Design the tilting plate of a small camera head: it carries a 28 x 28 mm camera of up to 30 g, either a bare 1.6 mm board or a housed one 8.5 mm thick, which goes in and out without tools, and it guides the camera's flat lead at the front. From the tilt axis at the head's middle plane (x forward, z toward the camera), the tilt servo lies along y with its case within z ±6 and its ears' underside at y 2.6, ear holes at x -19.5 and 8.3, z 0; a fixed 5 mm pin on the axis runs from y -17.3 to -19.6, and the fixed arms beside the servo have 5 mm tip radii about the axis. The plate turns 150° with up to 0.18 N m at stall, is fitted by sliding it 2.5 mm along +y onto pin and ears, works dry in summer heat, and is needed 100,000 times a year.

The servo and the arm tips set the plate's height: its underside is at z 6.2, 0.2 mm over the case, and it is 2 mm thick.

Tool-free loading calls for sprung clips, so the part is moulded in ABS, square to the plate. The hooks are 25.8 mm apart and 8.7 mm above the plate, so each clip bends 1.1 mm as a camera passes. With a rigid root that would strain ABS about 3.5 %; slots beside the clips let the root give, and let the core form the hooks. A 0.25 mm bead under each hook holds a bare board up against it. Ribs 28.3 mm apart stop a housed camera at both ends.

Two posts 2 mm thick meet the ears' underside, and an ear with a 5.3 mm hole runs on the pin. All three face the same way, so the plate slides on in one move. Their cross holes need two slides in the tool. A notch between two barbed fingers keeps the camera's lead.

CAD program (build123d, mm):

```python
"""Platform."""

import math
from build123d import *

DRAFT = 1
SEAT_DRAFT = 0.6  # posts and the pivot ear
SHUT_DRAFT = 3  # faces along which steel shuts on steel
EDGE_R = 0.4
ROOT_R = 0.5
MARK_DEPTH = 0.08  # ejector marks
SERVO_L = 22.6
SERVO_NOSE = 5.7
SERVO_MID = SERVO_NOSE - SERVO_L / 2
EAR_PITCH = 27.8
EAR_HOLES = [SERVO_MID - EAR_PITCH / 2, SERVO_MID + EAR_PITCH / 2]
HORN_FACE = 16
HORN_T = 1.6
ARM_OUT = 17
PILOT = 1.6
PIN_D = 5
PIN_END = 19.6
TILT_EARS_Y = ARM_OUT + HORN_T - HORN_FACE
CAMERA, BOARD_T, PINCH, CAMERA_PLAY = 28, 1.6, 0.4, 0.3  # pinch: a side, under the hooks; play: between the end ribs
PLATE_UNDER, PLATE_T, PLATE_Y, PLATE_HALF, PLATE_R = 6.2, 2, -1.6, 17.2, 8
PLATE_TOP = PLATE_UNDER + PLATE_T
PLATE_REAR, PLATE_STEP, PLATE_FRONT, TONGUE_HALF, TONGUE_R = -28.6, -0.4, 8.6, 12.6, 1.5
CLIP_X, CLIP_W, CLIP_H, CLIP_IN, SLOT_IN = -11.8, 15.2, 11.3, 14.5, 11
CLIP_T, CLIP_LEAN, CLIP_LAND, CLIP_FOOT = 1.3, 4, 0.6, (0.4, 1.5)
HOOK, HOOK_LAND, HOOK_Z = 0.7, 0.4, PLATE_TOP + 8.7
BEAD, BEAD_RAMP, BEAD_TAIL = 0.25, 0.3, 1.5  # its ramp wedges a board up against the hook; it strips off the core
RIB_T, RIB_DRAFT = 1.4, 4
RIB_PITCH = CAMERA + CAMERA_PLAY + RIB_T
RIBS = [(CLIP_X - RIB_PITCH / 2, PLATE_Y, 15, 2), (CLIP_X + RIB_PITCH / 2, 1.5, 6.6, 2.6)]  # x, y, length, height
NOTCH_X, NOTCH_Y, NOTCH_W = 5.1, -9.2, 4.2
FINGER_X, FINGER_T, FINGER_W, FINGER_H, FINGER_DRAFT = 6.2, 1.5, 1.5, 4.8, 2.2
BARB, BARB_Z = 0.9, PLATE_TOP + 3
POST_T, POST_R, POST_HEEL, POST_NOSE = 2, 2.3, -26, 9.8
POST_Y = TILT_EARS_Y + 0.04  # at the root; with its draft the face meets the servo's ear
LUG_IN, LUG_R, LUG_HEEL, LUG_BLEND, PIN_PLAY = 17.6, 4.4, -13.4, -18.4, 0.3  # the pivot ear
PLATE_MARKS, PLATE_MARK_D = [(-23, -10), (3, -4), (3, 8)], 4.4  # ejector marks under the plate: one at the rear, two at the front
INSERT_MARK = (9, 6)  # the tool's insert beside the rear post
LOW = (Align.CENTER, Align.CENTER, Align.MIN)
PAST = 50  # of a section that runs right through a piece


def tan(degrees):
    return math.tan(math.radians(degrees))


def tangent(point, centre, radius, hand):
    """Where a line from the point touches the circle, on its left (1) or right (-1) hand."""
    dx, dy = point[0] - centre[0], point[1] - centre[1]
    angle = math.atan2(dy, dx) - hand * math.acos(radius / math.hypot(dx, dy))
    return centre[0] + radius * math.cos(angle), centre[1] + radius * math.sin(angle)


def corners(sketch, *points):
    """The sketch's vertices nearest to the points."""
    return [sketch.vertices().sort_by_distance((*p, 0))[0] for p in points]


def web(outline, face, thickness, root=ROOT_R):
    """A wall under the plate, drafted downward: its outline in x and z, from y = face; its other side has a root radius."""
    side, depth = math.copysign(1, thickness), 20
    lean, back = side * depth * tan(SEAT_DRAFT), face + thickness
    with BuildPart(mode=Mode.PRIVATE) as wall:
        with BuildSketch(Plane.XZ):
            add(outline)
        extrude(amount=PAST, both=True)
        with BuildSketch(Plane.YZ) as section:
            Polygon((face, PLATE_TOP), (face, PLATE_UNDER), (face + lean, PLATE_UNDER - depth), (back - lean, PLATE_UNDER - depth),
                    (back, PLATE_UNDER), (back + side, PLATE_UNDER), (back + side, PLATE_TOP), align=None)
            if root:
                fillet(corners(section, (back, PLATE_UNDER)), root)
        extrude(amount=PAST, both=True, mode=Mode.INTERSECT)
    return wall.part


def lobe(rear, front, x, radius):
    """Outline of a post or ear: from two points under the plate round a hole at (x, 0)."""
    with BuildSketch(mode=Mode.PRIVATE) as outline:
        with BuildLine():
            a, b = tangent((rear, PLATE_UNDER), (x, 0), radius, -1), tangent((front, PLATE_UNDER), (x, 0), radius, 1)
            Polyline(b, (front, PLATE_UNDER), (rear, PLATE_UNDER), a)
            ThreePointArc(a, (x, -radius), b)
        make_face()
    return outline.sketch


def upright(x, width, height, draft):
    """The drafted front and rear faces of what stands on the plate at x."""
    with BuildPart(mode=Mode.PRIVATE) as wedge:
        with BuildSketch(Plane.XZ):
            with Locations((x, PLATE_UNDER)):
                Trapezoid(width, PLATE_T + height, 90 - draft, align=LOW[1:])
        extrude(amount=PAST, both=True)
    return wedge.part


def clip_face(z):
    """A clip's inner face at the height z, from the plate's middle."""
    return CLIP_IN - (CLIP_IN - CAMERA / 2 + PINCH) * (z - PLATE_UNDER) / (HOOK_Z - PLATE_UNDER)


def clip_inside():
    """Up a clip's inner face, over the bead and out to the hook's tip."""
    seat = HOOK_Z - BOARD_T + 0.1
    crest = seat - BEAD_RAMP
    tail = crest - BEAD_TAIL
    return [(clip_face(tail), tail), (clip_face(crest) - BEAD, crest), (clip_face(seat), seat), (clip_face(HOOK_Z), HOOK_Z), (clip_face(HOOK_Z) - HOOK, HOOK_Z)]


def clips():
    """Two hooked clips, each with a lead-in and a thicker foot."""
    top, back, tip = PLATE_TOP + CLIP_H, CLIP_IN + CLIP_T, clip_face(HOOK_Z) - HOOK
    section = [(clip_face(PLATE_TOP), PLATE_TOP), (back + CLIP_FOOT[0], PLATE_TOP), (back, PLATE_TOP + CLIP_FOOT[1]), (back - CLIP_H * tan(CLIP_LEAN), top),
               (back - CLIP_H * tan(CLIP_LEAN) - CLIP_LAND, top), (tip, HOOK_Z + HOOK_LAND), *clip_inside()[::-1]]
    with BuildPart(mode=Mode.PRIVATE) as pair:
        with BuildSketch(Plane.YZ) as outline:
            for side in (-1, 1):
                Polygon(*[(PLATE_Y + side * y, z) for y, z in section], align=None)
            fillet(corners(outline, (PLATE_Y - back, top), (PLATE_Y + back, top)), 0.3)
        extrude(amount=PAST, both=True)
        add(upright(CLIP_X, CLIP_W, CLIP_H, SHUT_DRAFT), mode=Mode.INTERSECT)
    return pair.part


def clip_slots():
    """The room under each hook, which is open to the underside."""
    section = [(SLOT_IN, PLATE_UNDER), (CLIP_IN, PLATE_UNDER), *clip_inside(), (SLOT_IN + 0.1, PLATE_TOP)]
    with BuildPart(mode=Mode.PRIVATE) as slots:
        with BuildSketch(Plane.YZ):
            for side in (-1, 1):
                Polygon(*[(PLATE_Y + side * y, z) for y, z in section], align=None)
        extrude(amount=PAST, both=True)
        add(upright(CLIP_X, CLIP_W, CLIP_H, SHUT_DRAFT), mode=Mode.INTERSECT)
    return slots.part


def fingers():
    """Two barbed fingers beside the notch, which keep a flat camera lead that is slipped in edgewise."""
    top, inner, outer = PLATE_TOP + FINGER_H, NOTCH_W / 2, NOTCH_W / 2 + FINGER_W
    section = [(inner, PLATE_UNDER), (outer, PLATE_UNDER), (outer, PLATE_TOP), (outer - 0.3, top - 0.4), (outer - 0.7, top), (inner - 0.2, top),
               (inner - BARB, BARB_Z + HOOK_LAND), (inner - BARB, BARB_Z), (inner - 0.1, BARB_Z), (inner, PLATE_TOP)]
    with BuildPart(mode=Mode.PRIVATE) as pair:
        with BuildSketch(Plane.YZ):
            for side in (-1, 1):
                Polygon(*[(NOTCH_Y + side * y, z) for y, z in section], align=None)
        extrude(amount=PAST, both=True)
        blade = upright(FINGER_X, FINGER_T, FINGER_H, FINGER_DRAFT)
        add(blade.fillet(ROOT_R, blade.edges().filter_by(Axis.Y).group_by(Axis.Z)[-1]), mode=Mode.INTERSECT)
    return pair.part


with BuildPart() as platform:
    with BuildSketch(Plane.XY.offset(PLATE_UNDER)) as plate:
        left, right = PLATE_Y + PLATE_HALF, PLATE_Y - PLATE_HALF
        tongue = [(PLATE_FRONT, PLATE_Y - TONGUE_HALF), (PLATE_FRONT, PLATE_Y + TONGUE_HALF)]
        Polygon((PLATE_REAR, left), (PLATE_REAR, right), (LUG_BLEND, right), (LUG_HEEL, -PIN_END), (PLATE_STEP, -PIN_END),
                (PLATE_STEP, PLATE_Y - TONGUE_HALF), *tongue, (PLATE_STEP, PLATE_Y + TONGUE_HALF), (PLATE_STEP, left), align=None)
        fillet(corners(plate, (PLATE_REAR, left), (PLATE_REAR, right)), PLATE_R)
        fillet(corners(plate, *tongue, (PLATE_STEP, left)), TONGUE_R)
        fillet(corners(plate, (PLATE_STEP, PLATE_Y - TONGUE_HALF), (PLATE_STEP, PLATE_Y + TONGUE_HALF)), ROOT_R)
    extrude(amount=PLATE_T, taper=DRAFT)
    fillet(platform.edges().group_by(Axis.Z)[-1], 0.3)
    add(clips())
    add(clip_slots(), mode=Mode.SUBTRACT)

    # Low ribs that stop the camera at both ends
    for x, y, length, height in RIBS:
        with BuildSketch(Plane.XY.offset(PLATE_TOP)):
            with Locations((x, y)):
                RectangleRounded(RIB_T, length, EDGE_R)
        extrude(amount=height, taper=RIB_DRAFT)
        fillet(platform.edges(Select.LAST).group_by(Axis.Z)[-1], 0.25)

    with Locations((NOTCH_X, NOTCH_Y, PLATE_UNDER)):
        Box(PLATE_FRONT - NOTCH_X, NOTCH_W, PLATE_T, align=(Align.MIN, Align.CENTER, Align.MIN), mode=Mode.SUBTRACT)
    add(fingers())

    # Two flat posts for the tilt servo's ears, with pilot holes; the front one stands out past the plate
    rear, front = EAR_HOLES
    flank = POST_R + PLATE_UNDER * tan(DRAFT)
    add(web(lobe(POST_HEEL, rear + flank, rear, POST_R), POST_Y, -POST_T))
    add(web(lobe(front - flank, POST_NOSE, front, POST_R), POST_Y, -POST_T, root=0))
    with Locations(Plane.ZX.offset(POST_Y)):
        with Locations((0, rear), (0, front)):
            Hole(PILOT / 2, POST_T)

    # Pivot ear, which runs on the idler pin
    add(web(lobe(LUG_HEEL, PLATE_STEP, 0, LUG_R), -PIN_END, PIN_END - LUG_IN))
    with Locations(Plane.XZ.offset(PIN_END)):
        Hole((PIN_D + PIN_PLAY) / 2, PIN_END - LUG_IN)

    with Locations(*[(x, y, PLATE_UNDER) for x, y in PLATE_MARKS]):
        Cylinder(PLATE_MARK_D / 2, MARK_DEPTH, align=LOW, mode=Mode.SUBTRACT)
    with Locations((POST_HEEL, POST_Y + EDGE_R, PLATE_UNDER)):
        Box(*INSERT_MARK, MARK_DEPTH, align=Align.MIN, mode=Mode.SUBTRACT)

result = platform.part
```
